A satellite antenna tops a thin mast on an outdoor robot, and its cable runs inside the tube. We need the piece that joins the two.

Heights are from the tube's upper end.

- Tube: stainless steel 304, 22 mm outside, wall 1.5 mm.
- Antenna: a 1-14 marine thread. Below the thread it has a recess 30.6 mm across and 4 mm deep, whose mouth is level with the tube's end. Its ceiling is at 32 mm.
- A TNC socket hangs from that ceiling down to 20 mm. The plug on it is up to 15 mm across, and must come up from the tube.
- The antenna must screw down firmly on a flat face.
- Load: the antenna's 0.36 kg, and a push of 100 N at its top, 60 mm up.
- Rain; no paint. The joint to the tube is never undone.
- 60 a year.

The piece must carry a thread outside and pass a plug inside, so it is a turned tube. It is made of 304, like the mast, so the two can be welded and polished without rust.

A plug 18.8 mm across and 20 mm long slips into the tube's 19 mm bore and lines the parts up for welding. Above it, a collar of 30 × 4 mm fills the antenna's recess, and its top is the face that the antenna tightens against. Next comes a relief 4 mm long, so that the thread can run out and the antenna really reaches that face. The thread ends at 26 mm, 6 mm short of the antenna's ceiling.

The bore is 16 mm all through, for the 15 mm plug. The weakest section above the collar is the relief, 22.6 mm outside. There 100 N × 56 mm / 848 mm³ = 7 MPa, so the bore costs no useful strength.

The model, in CadQuery:

```python
"""Mast stud."""

import cadquery as cq

MAST_D = 22
MAST_WALL = 1.5
STUD_D = 25.4

STUD_COLLAR, STUD_COLLAR_D, STUD_RELIEF, STUD_L, STUD_BORE, STUD_PLUG = 4, 30, 4, 22, 16, MAST_D / 2 - MAST_WALL - 0.1
STUD_SECTION = [(STUD_BORE / 2, -20), (STUD_PLUG - 0.5, -20), (STUD_PLUG, -19.5), (STUD_PLUG, 0), (STUD_COLLAR_D / 2, 0), (STUD_COLLAR_D / 2, STUD_COLLAR), (11.3, STUD_COLLAR), (11.3, STUD_COLLAR + STUD_RELIEF),
                (STUD_D / 2, STUD_COLLAR + STUD_RELIEF), (STUD_D / 2, STUD_COLLAR + STUD_L - 1.4), (STUD_D / 2 - 1.4, STUD_COLLAR + STUD_L), (STUD_BORE / 2, STUD_COLLAR + STUD_L)]


def make_mast_stud():  # 1-14 UNS; the bore takes a TNC plug
    return cq.Workplane("XZ").polyline(STUD_SECTION).close().revolve(360, (0, 0), (0, 1))


result = make_mast_stud()
```
